Two radios must stand upright on top of a drone's hub plate, with their backs in one vertical plane. Datum: the plate's top, midway between two M3 bolt holes 11 mm apart, side by side. The radios' plane is 22 mm ahead of the bolts.

- Video transmitter: 22 mm wide, 62 mm high, 40 g with its aerial. Its underside is 42 mm up, to leave room for its plug. It runs warm.
- Telemetry radio: 30 mm wide, 10 mm high, 7 g, underside 11 mm up, centred 11 mm to the left, facing ahead.

Both are fixed with double-sided tape. Landings reach 3 g, and the rotors turn at about 65 Hz in hover. Quantity 400 a year.

An angle of sheet does this with one bend. I choose 5052 aluminium, 2 mm thick: it bends without cracking at a 2 mm inside radius and draws heat from the transmitter. It is laser-cut, bent and anodised.

The bracket is 22 mm wide, like the transmitter. The upright is 84 mm high, so it backs the lower 42 mm of the case, and the telemetry radio fits below, with half its width taped to the same face. The foot is 28 mm long, with two 3.4 mm holes 22 mm behind the front face, where a nut driver reaches them.

Strength is no concern: 1.2 N at about 88 mm gives 7 MPa. Sway is. I estimate its natural frequency at 45 to 60 Hz, close below the rotors' 65 Hz, so it must be tested running. A flange along the upright would be the remedy.

The part in build123d (millimetres):

```python
"""Video bracket. The origin is on the plate's top in the radios' plane, 22 mm ahead of the datum between the bolts; y points aft."""

from build123d import *

LOOSE = 3.4
VIDEO = (22, 12, 62)
BRACKET_THICK, BRACKET_HIGH, BRACKET_FOOT, BRACKET_BOLTS = 2, 84, 28, [(-5.5, 22), (5.5, 22)]
UP = (0, 0, 1)
ON = (Align.CENTER, Align.CENTER, Align.MIN)
CUT = Mode.SUBTRACT


def boss(at, along, d, length, mode=Mode.ADD):
    with Locations(Plane(at, z_dir=along)):
        Cylinder(d / 2, length, align=ON, mode=mode)


def bore(at, along, d, depth):
    boss(at, along, d, depth, CUT)


def outline(points, radius=0, inside=0):
    """A face through the points, with its corners rounded; inside corners may take a larger radius, for the cutter."""
    if sum(a[0] * b[1] - b[0] * a[1] for a, b in zip(points, points[1:] + points[:1])) < 0:
        points = points[::-1]
    face = Face(Wire.make_polygon(points))
    for a, b, c in zip(points[-1:] + points[:-1], points, points[1:] + points[:1]):
        hollow = (b[0] - a[0]) * (c[1] - b[1]) < (b[1] - a[1]) * (c[0] - b[0])
        if size := max(radius, inside * hollow):
            face = face.fillet_2d(size, [face.vertices().sort_by_distance(b)[0]])
    return face


t = BRACKET_THICK
with BuildPart() as part:
    with BuildSketch(Plane.YZ) as sketch:
        add(outline([(0, 0), (BRACKET_FOOT, 0), (BRACKET_FOOT, t), (t, t), (t, BRACKET_HIGH), (0, BRACKET_HIGH)]))
        fillet(sketch.vertices().sort_by_distance((t, t))[0], t)
        fillet(sketch.vertices().sort_by_distance((0, 0))[0], 2 * t)
    extrude(amount=VIDEO[0] / 2, both=True)
    for x, y in BRACKET_BOLTS:
        bore((x, y, 0), UP, LOOSE, t)

result = part.part
```
